- A gas line in a cabinet runs from a bulkhead at the back, through a filter, to a needle valve at the front. This part is one half of such a line.
- It joins two 1/4 inch (6.35 mm) ferrule fittings on one axis. Their inner stops are 257.4 mm apart, and each takes in 15 mm of tube.
- The filter weighs 95 g and hangs midway between valve and bulkhead, on a span of 557 mm, with no other support. In the hydrogen line a 170 g shut-off valve also hangs on it, 34 mm from the bulkhead's stop.
- The rear panel is fitted after the piping, and its bulkheads slide forward over the tube ends.
- Hydrogen, nitrogen or argon at 0.3 MPa and room temperature. Proof test: 2.5 MPa.
- The gas goes on to film growth, so the bore must stay clean and free of rust.
- Needed: 500 a year.

Both fittings share an axis, so the tube is a plain straight length, sawn to 257.4 mm. Being straight, it also lets the rear bulkheads slide on.

Its outside is the 6.35 mm that the ferrules need. The wall is 0.9 mm:

- **Pressure:** 2.5 × 4.55 / (2 × 0.9) = 6.3 MPa in the proof test, which is very little for 304.
- **Filter:** 0.93 N in the middle of 557 mm gives 130 N mm. Over a section modulus of 18.5 mm³ that is 7 MPa. The tube's own weight and the hydrogen valve bring it to about 11, so the line needs no bracket.
- **Ferrules:** they bite into the outside, and the wall has to back them up.

Stainless steel 304 suits all three dry gases and does not shed rust into the film. The cut tube is passivated. There are no threads or welds on it, so the fittings can be undone to change a filter.

CAD program (CadQuery, mm):

```python
"""Supply tube."""

import cadquery as cq

T12 = 1.21
GAS_D = 610
VALVE_BACK = 38
GAS_TUBE = 6.35
GAS_WALL = 0.9
TUBE_STOP = 7
TUBE_FRONT_Y = VALVE_BACK + TUBE_STOP - GAS_D / 2
TUBE_REAR_Y = GAS_D / 2 - T12 - TUBE_STOP
FILTER_L = 28
SUPPLY_L = (TUBE_REAR_Y - TUBE_FRONT_Y - FILTER_L) / 2 - TUBE_STOP

outside = GAS_TUBE
inside = GAS_TUBE - 2 * GAS_WALL

result = cq.Workplane("XY").circle(outside / 2).circle(inside / 2).extrude(SUPPLY_L)
```
